- Ends the up and down travel of a spring-lifted arm without a knock.
- Two seats per arm, on the carriage that holds the arm's pivot. One is a ledge 9.9 mm deep, the other an upright face 20 mm high.
- Both seats lie between cheeks 32.2 mm apart. The ledge has 4.2 mm radii where it meets the cheeks.
- At each end of travel the arm's root, 30 mm wide, stands parallel to the seat and 6 mm from it, 21 to 22 mm from the pivot.
- Standing force at the upper stop: 17 N m of spring torque, so about 800 N.
- At the lower stop, under proof load: about 1,700 N.
- A released arm may arrive with about 1 J.
- Sweat, dust, some oil from a damper nearby.
- The same part should serve both seats: 240 a year.

The 6 mm gap at the stop angle sets the thickness, so what's left is area and hardness. The radii leave 23.8 mm of flat ledge, and I make the pad 24 wide. At 8 mm deep it fits the ledge with nearly 2 mm to spare, and has room to bulge to the front and at both ends.

That gives 192 mm². The standing 800 N is then 4.2 MPa and the proof load 8.9 MPa. Soft rubber would squash flat under that, so I choose NBR of 90 Shore A, which also stands oil.

It is a plain rectangle with 1 mm corners, cut from 6 mm sheet. There is no mould to pay for, and no left, right, top or bottom to mix up. It is bonded to its seat.

CAD program (FreeCAD, mm):

```python
"""Stop pad."""

import FreeCAD as App
import Part
from FreeCAD import Vector

PAD = (24, 8, 6)


def pad_blank():
    blank = Part.makeBox(*PAD, Vector(-PAD[0] / 2, -PAD[1] / 2, 0))
    corners = [e for e in blank.Edges
               if abs(e.Vertexes[0].Z - e.Vertexes[-1].Z) > PAD[2] / 2]
    return blank.makeFillet(1, corners)


result = pad_blank()
Part.show(result)
```
